The bumper of a small driverless cart is a soft contact strip, and this bar holds it. The strip is 17 mm high and 514 long. Its rubber foot is a dovetail 3.9 mm deep, 8.8 wide at the mouth and 10.6 at the root. Behind, the bar rides on two steel plungers, 122 mm either side of its middle, with 8 mm spigots 7.5 long, and the strip's leads leave through them. The worst load isn't a collision but a foot: 800 N straight down, 20 mm from the bar's end. Indoor use. The cart builder wants 400 a year.

The dovetail runs the whole length, so an extrusion gives it for nothing. At 400 bars that is about 205 m of profile a year. I choose 6061-T6, sawn to 514, with two reamed 8 mm holes for the spigots.

The profile is 17 high, flush with the strip, and 12 deep. The groove takes 4 of that, with a 9 mm mouth and 11 mm root for a little play. The 8 mm left behind it hold the whole 7.5 mm spigot without touching the rubber. The holes break through into the groove, and the leads come out there.

A foot near the end acts 115 mm outboard of the plunger: 800 × 115 = 92 N m. With hole and groove taken off, the section keeps about 500 mm³, which gives 184 MPa. This alloy yields at about 240 or more, so the bar springs back.

CAD program (build123d, mm):

```python
"""Edge carrier, drawn standing on end: x outward from its back, y up as fitted, z along the bar from its middle."""

from build123d import *

BAR_L = 520
BAR_H = 17
CARRIER_D = 12
EDGE_CAP_T = 3
DOVETAIL = (9, 11, 4)  # mouth, root, depth
PLUNGER_X = 122
SPIGOT_D = 8
SIDES = (-1, 1)
CARRIER_L = BAR_L - 2 * EDGE_CAP_T


def dovetail(play):
    mouth, root, depth = DOVETAIL
    return [(CARRIER_D, mouth / 2 - play), (CARRIER_D - depth + play, root / 2 - 2 * play), (CARRIER_D - depth + play, 2 * play - root / 2), (CARRIER_D, play - mouth / 2)]


CARRIER = [(0, -BAR_H / 2), (CARRIER_D, -BAR_H / 2), *dovetail(0)[::-1], (CARRIER_D, BAR_H / 2), (0, BAR_H / 2)]

with BuildPart() as carrier:
    with BuildSketch():
        Polygon(*CARRIER, align=None)
    extrude(amount=CARRIER_L / 2, both=True)
    with Locations(*[Pos(0, 0, s * PLUNGER_X) * Rot(0, 90, 0) for s in SIDES]):
        Hole(SPIGOT_D / 2)

result = carrier.part
```
